A drone's liquid tank hangs between its four legs, with the battery on top. We need the bracket that holds one corner of the tank to one leg.

The leg is a smooth round tube, 16 mm outside, which must not be drilled. The tank offers an M4 thread whose axis is parallel to the leg, 38 mm from the leg's axis. Its seat is square to that axis and faces up the leg. The screw is 14 mm long, reaches down from above and needs about 6 mm in the tank. The recess round it in the tank is 26 mm wide.

Tanks vary a little in size, so the height on the leg has to be settable at assembly and then stay put. On a hard landing each corner pulls down with about 40 N. Weather and spray all season. 1,200 pieces a year.

Height is set at assembly and the tube may not be drilled, so the bracket grips by friction: a ring with a 1 mm slit and one M2.5 pinch screw. At a cautious 500 N of screw pull and a friction of 0.15, two sides hold 2 x 500 x 0.15 = 150 N against 40 N.

It is milled from 6061-T6 plate and anodised. Ring, lug and tab share one thickness of 8 mm, so nearly all of it is cut from above as a single outline. That thickness leaves 6 mm of the 14 mm screw for the tank.

The ring is 20.5 mm outside with a bore of 16.1 mm. The tab is 11 mm wide, well inside the recess, and ends round the 4.5 mm screw hole. Where it leaves the ring it bends under 40 N x 28 mm, 1.1 N m, which is only about 10 MPa.

The part in FreeCAD (millimetres):

```python
"""Tank clamp."""

import math
import FreeCAD as App
import Part
from FreeCAD import Vector

LEG_D = 16
LEG_BORE = LEG_D + 0.1
SLIT = 1
LEAD_IN = 0.5
MILL_R = 3.2
M25_CLEAR = 2.9
M4_CLEAR = 4.5
PINCH_SEAT = 4.8
RIB_W = 10
LUG_R = 3.2
TEE_D = 20.5
COLLAR_PINCH = -11.5
CLAMP_H = 8
TAB_W = 11
TAB_HOLE = 38


def hole(point, way, d, depth, lead_in=0.0):
    """A flat-bottomed hole from point, against way, with a chamfered mouth."""
    r = d / 2
    bore = Part.makeCylinder(r, depth, point, -way)
    if lead_in:
        bore = bore.fuse(Part.makeCone(r + lead_in, r, lead_in, point, -way))
    return bore


def blend(solid, on_circle, radius):
    """Rounds the inside corners where ribs meet a circle of that diameter."""
    corners = []
    for e in solid.Edges:
        c = e.CenterOfMass
        upright = e.BoundBox.XLength < 1e-3 and e.BoundBox.YLength < 1e-3
        if upright and abs(math.hypot(c.x, c.y) - on_circle / 2) < 1e-4 and abs(c.y) > 1:
            corners.append(e)
    return solid.makeFillet(radius, corners)


def pinch_holes(point, way):
    """Seat, clearance hole and thread for a pinch screw across a slit at point."""
    return [
        hole(point + way * RIB_W, way, PINCH_SEAT, RIB_W / 2),
        hole(point + way * (RIB_W / 2), way, M25_CLEAR, RIB_W / 2),
        hole(point, way, 2.5, RIB_W),
    ]


def clamp_body():
    bottom = -CLAMP_H / 2
    collar = Part.makeCylinder(TEE_D / 2, CLAMP_H, Vector(0, 0, bottom))
    lug_l = LUG_R - COLLAR_PINCH
    lug = Part.makeBox(RIB_W, lug_l, CLAMP_H, Vector(-RIB_W / 2, -lug_l, bottom))
    tab = Part.makeBox(TAB_W, TAB_HOLE, CLAMP_H, Vector(-TAB_W / 2, 0, bottom))
    tab_end = Part.makeCylinder(TAB_W / 2, CLAMP_H, Vector(0, TAB_HOLE, bottom))
    body = collar.multiFuse([lug, tab, tab_end]).removeSplitter()
    return blend(body, TEE_D, MILL_R)


clamp = clamp_body()
clamp = clamp.cut(hole(Vector(0, TAB_HOLE, CLAMP_H / 2), Vector(0, 0, 1), M4_CLEAR, CLAMP_H))
for side in (-1, 1):
    clamp = clamp.cut(hole(Vector(0, 0, side * CLAMP_H / 2), Vector(0, 0, side), LEG_BORE, CLAMP_H / 2, LEAD_IN))
for cutter in pinch_holes(Vector(0, COLLAR_PINCH, 0), Vector(1, 0, 0)):
    clamp = clamp.cut(cutter)
clamp = clamp.cut(Part.makeBox(SLIT, TEE_D * 2, CLAMP_H, Vector(-SLIT / 2, -TEE_D * 2, -CLAMP_H / 2)))

result = clamp.removeSplitter()
Part.show(result)
```
